- Job: hold a motor and a rotor shaft parallel, so that pinion and gear (module 0.4) mesh without setting.
- Datum: rotor axis, and the lower faces of three screw bosses in the pod's roof (z = 0); x points outward.
- Bosses, for 2 mm screws: (11.1, 12.3), (11.1, -12.3), (-29.5, 0).
- Motor: axis at x = -15.45; can 20.4 mm across, 15.4 mm over its flats, hanging down; boss 6.1 mm; M2 threads 6 mm either side along x. Its 5.5 mm pinion is already on.
- Rotor shaft: 4 mm, in two 4 x 8 x 3 mm bearings. The gear's hub turns at z = 1.5; the shaft's head may sit at z = -17.3.
- A motor socket's top lies at x = 8.3, z = -8; plugging in pushes it up. Two solder cups, 2.6 mm across, stand 3 mm above it at y = 2.5 and -2.5.
- Pod wall: 19 mm from the rotor axis; open toward the craft's centre.
- Loads: 2.8 N thrust, 0.05 N m.
- 800,000 a year.

The mesh decides this part. Both axes must come from one stiff piece, so it is a single moulding in PA6 with 30 % glass.

A 6.14 mm bore takes the motor's 6.1 mm boss and fixes the 15.45 mm centre distance. The 5.5 mm pinion also passes through it, so a motor can be changed from below with its pinion on.

The bearings sit at the ends of an 18.5 mm tube, 15.5 mm between centres, which keeps the shaft upright. Each seat is 8.1 mm wide with six crush ribs that close to 7.88 mm. The ribs grip the 8 mm ring without needing a precise bore.

A 1.8 mm plate joins tube, motor and three screw ears. Gussets tie the tube to the two outer ears. A collar surrounds the can with 0.2 mm of play. A small foot ends 0.1 mm above the motor socket and takes the push of the plug.

The model, in build123d:

```python
"""Motor frame. The origin is on the rotor axis, 5.3 mm below the screw bosses' faces: the brief's z = 0 is z = 5.3 here."""

import math
from build123d import *

def polar(radius, angle, x=0.0):
    return x + radius * math.cos(math.radians(angle)), radius * math.sin(math.radians(angle))


def tan(angle):
    return math.tan(math.radians(angle))


CLEAR_D = 2.3
POD_FLOOR = -7.5
POD_RING = 16.6
MODULE = 0.4
PINION_TEETH = 11
GEAR_TEETH = 66
MESH_PLAY, PILOT_PLAY = 0.05, 0.04  # on the centre distance, and round the motor's boss: the contact ratio is 1.3 to 1.4
MOTOR_X = -(MODULE * (PINION_TEETH + GEAR_TEETH) / 2 + MESH_PLAY)
MOTOR_D = 20.4
MOTOR_FLATS = 15.4
MOTOR_BOSS = 6.1
MOTOR_SCREWS = (-6, 6)
CAN_PLAY = 0.2
FRAME_Z, FRAME_T, TUBE_D, TUBE_ENDS = 3.5, 1.8, 10.4, (-12, 6.5)
FRAME_SCREWS = [polar(POD_RING, 48), polar(POD_RING, -48), (-29.5, 0)]
BEARING_D = 8
BEARING_W = 3
SEAT_PLAY, SEAT_CRUSH, SEAT_RIBS = 0.1, 0.12, 6  # a bearing's seat is wider than the ring, and its ribs narrower
XT30_SOCKET_L = 4
MOTOR_SOCKET_X, POCKET_PLAY, POCKET_LIP = 8.3, 0.1, 0.8
POCKET_Z = POD_FLOOR + POCKET_LIP


def post(x, y, d, tip, root, draft=0.7):
    """A round post, d across at the height tip, that thickens toward the height root."""
    high, base = abs(root - tip), (Align.CENTER, Align.CENTER, Align.MIN)
    with BuildPart(Plane((x, y, tip), x_dir=(0.8, 0.6, 0), z_dir=(0, 0, root - tip))) as boss:
        if draft:
            Cone(d / 2, d / 2 + high * tan(draft), high, align=base)
        else:
            Cylinder(d / 2, high, align=base)
    return boss.part.solid()


def pad(x, y, length, width, tip, root, radius=0.0, draft=1.0, angle=0.0, edge=0.0):
    """A block, length x width at the height tip, that thickens toward root; radius rounds its corners, edge the rim of its tip."""
    high = abs(root - tip)
    grow = high * tan(draft)
    with BuildPart() as block:
        with BuildSketch():
            if radius == width / 2:
                SlotOverall(length + 2 * grow, width + 2 * grow)
            elif radius:
                RectangleRounded(length + 2 * grow, width + 2 * grow, radius + grow)
            else:
                Rectangle(length + 2 * grow, width + 2 * grow)
        extrude(amount=high, taper=draft)
        if edge:
            fillet(block.edges().group_by(Axis.Z)[-1], edge)
    return block.part.solid().rotate(Axis.X, 0 if tip > root else 180).rotate(Axis.Z, angle).translate((x, y, root))


def prism(plane, corners, start, end):
    """A polygon on a plane, drawn out from start to end along the plane's normal."""
    with BuildPart() as block:
        with BuildSketch(plane.offset(start)):
            Polygon(*corners, align=None)
        extrude(amount=end - start, dir=plane.z_dir)
    return block.part.solid()


def lead_in(d, z, way, size=0.3):
    """The chamfer at the mouth of a bore of diameter d that runs from height z the given way."""
    return post(0, 0, d - 0.2, z + way * (size + 0.1), z, 45)


def motor_outline(grow):
    """The can's section, with its flats along x."""
    with BuildSketch() as outline:
        Circle(MOTOR_D / 2 + grow)
        Rectangle(2 * MOTOR_D, MOTOR_FLATS + 2 * grow, mode=Mode.INTERSECT)
    return outline.sketch


def bearing_seat(mouth, way):
    """Crush ribs grip the outer ring; the shaft's head and the gear keep it on its shoulder."""
    rib_d = 1
    with BuildPart() as seat:
        with BuildSketch(Plane.XY.offset(mouth)):
            Circle((BEARING_D + SEAT_PLAY) / 2)
            with PolarLocations((BEARING_D - SEAT_CRUSH + rib_d) / 2, SEAT_RIBS):
                Circle(rib_d / 2, mode=Mode.SUBTRACT)
        extrude(amount=way * BEARING_W)
        add(lead_in(BEARING_D - SEAT_CRUSH, mouth, way, 0.4))
    return seat.part


def motor_pilot():
    """The bore that takes the motor's boss and so fixes the centre distance."""
    d = MOTOR_BOSS + PILOT_PLAY
    return (post(0, 0, d, FRAME_Z + FRAME_T, FRAME_Z, 0) + post(0, 0, d, FRAME_Z + 0.3, FRAME_Z, 45)).translate((MOTOR_X, 0, 0))


low, top = TUBE_ENDS
with BuildPart() as frame:
    with BuildSketch(Plane.XY.offset(FRAME_Z)):
        Circle(7.5)
        SlotCenterToCenter(2 * MOTOR_SOCKET_X - 2, 3)  # carries the foot
        with Locations((MOTOR_X, 0)):
            add(motor_outline(1.5))
        for x, y in FRAME_SCREWS:
            SlotCenterPoint((x / 2, y / 2), (x, y), 4.6)
        with Locations((MOTOR_X / 2, 0)):
            Rectangle(-MOTOR_X, 15)
        with Locations(FRAME_SCREWS, [(MOTOR_X + x, 0) for x in MOTOR_SCREWS]):
            Circle(CLEAR_D / 2, mode=Mode.SUBTRACT)
    extrude(amount=FRAME_T)
    with BuildSketch(Plane.XY.offset(FRAME_Z)):  # collar round the can
        with Locations((MOTOR_X, 0)):
            add(motor_outline(1.3))
    extrude(amount=-3)
    add([post(0, 0, TUBE_D, low, FRAME_Z), post(0, 0, TUBE_D, top, FRAME_Z)])
    with BuildSketch(Plane.XY.offset(FRAME_Z)):  # room for the can
        with Locations((MOTOR_X, 0)):
            add(motor_outline(CAN_PLAY))
    extrude(amount=low - FRAME_Z - 1, taper=-0.55, mode=Mode.SUBTRACT)
    for x, y in FRAME_SCREWS[:2]:  # gussets from the tube to the ears
        plane = Plane(origin=(0, 0, 0), x_dir=(x, y, 0), z_dir=(y, -x, 0))
        add(prism(plane, [(4.5, FRAME_Z), (POD_RING - 3, FRAME_Z), (4.5, FRAME_Z - 4)], -0.6, 0.6))
    add(pad(MOTOR_SOCKET_X - 2, 0, 4, 1.2, POCKET_Z + XT30_SOCKET_L + POCKET_PLAY, FRAME_Z))  # foot: it takes the plug's push on the motor's socket
    add([bearing_seat(low, 1), bearing_seat(top, -1), post(0, 0, BEARING_D - 1.4, top - BEARING_W, low), motor_pilot()], mode=Mode.SUBTRACT)

result = frame.part
```
